- Holds one end of both upright rollers between which a winch rope leaves a skidder. One part lies under the rollers and one over them.
- Datum: the middle between the rollers, on the line through their axes.
- Rollers: 100 in diameter, 244 long, on fixed axles of 40 mm, centred 58 to each side.
- Behind: a carriage plate, its face 53.5 from the datum.
- At the sides: two cheek plates, 250 apart.
- In front: two level rollers, also 100 in diameter, between which the rope passes next. Their axes lie 103 in front of the datum, and 153 and 37 below it.
- Load: the rope pulls 59 kN and may turn 45 degrees round one roller, which presses on that roller with 45 kN, mostly at one end when the rope runs low.
- The rope must never rub on a fixed edge.
- Steel rope, grit and wet bark; twenty pieces a year.

When the rope runs low, most of the 45 kN reaches one end of a roller. The lead-ins leave 13 mm of the 15 mm plate to bear on the 40 mm axle. Even the whole load is then 45 kN/(40 x 13) = 87 MPa of bearing pressure, so a plain bore in S355 is enough and needs no boss.

The plate fills the room between the cheeks, 250 long, and is welded to them and to the carriage. The sideways push then runs along the plate into the cheeks and the carriage.

In front it ends 40 mm past the roller axes. That leaves 20 mm of metal in front of the bore and keeps the edge 10 mm behind the rollers' surface, and 14 mm clear of the lower level roller. Seen from above, a rope that turns 45 degrees still crosses this edge; its height keeps it clear. It comes down from the winch on to the lower level roller, whose top lies 103 mm below the datum. The lower plate's face lies 125 mm below it, so the rope stays 22 mm above the plate.

The plate is plasma cut, 250 x 93.5. The two 40 mm holes are bored, because a cut edge is too rough to hold the axles, and have a 1 mm lead-in at both mouths. They are bored after welding, upper and lower in one setting: welding would pull them out of line, and the axles have only 0.05 mm of play. Upper and lower pieces are the same.

The part in OpenSCAD (millimetres):

```openscad
// Outlet bridge. One lies under the side rollers and one over them, between the cheeks.
//
// The brief's datum lies at y = 431 here. The front looks to +y, and z = 0 is half the plate's thickness.

$fn = 96;

HEAVY = 12;
LUG = 15;
CLEVIS = 20;
LEAD_IN = 1;
SHIELD_Y = 340;
SHIELD_BACK = SHIELD_Y + HEAVY;
SHOE_WALL = 5;
WAY_SHIM = 1;
OUTLET_ROLLER_D = 100;
OUTLET_NIP = 16;
OUTLET_GAP = 250;
SIDE_ROLLERS_AT = [431, 140];
SL04 = [40, 68, 38, 37];
eps = 0.01;

function mid(size, at = 0) = [at - size / 2, at + size / 2];
function span(start, size) = [min(start, start + size), max(start, start + size)];

module rect(u, v, r = 0)
    offset(r = r) offset(delta = -r)
        translate([u[0], v[0]]) square([u[1] - u[0], v[1] - v[0]]);

module block(x, y, z, r = 0)
    translate([0, 0, z[0]]) linear_extrude(z[1] - z[0]) rect(x, y, r);

// A bored hole with a lead-in at both mouths.
module bore(along, d) {
    a = along[0];
    b = along[1];
    r = d / 2;
    rotate_extrude()
        polygon([
            [0, a - eps],
            [r + LEAD_IN + eps, a - eps],
            [r, a + LEAD_IN],
            [r, b - LEAD_IN],
            [r + LEAD_IN + eps, b + eps],
            [0, b + eps]
        ]);
}

CARRIAGE_Y = span(SHIELD_BACK + WAY_SHIM / 2 + SHOE_WALL, CLEVIS);
ROLLER_PAIR = mid(OUTLET_ROLLER_D + OUTLET_NIP);
AXLE_BOSS_R = 40;

y = SIDE_ROLLERS_AT[0];

difference() {
    block(mid(OUTLET_GAP), [CARRIAGE_Y[1], y + AXLE_BOSS_R], mid(LUG), 3);
    for (x = ROLLER_PAIR)
        translate([x, y, 0]) bore(mid(LUG), SL04[0]);
}
```
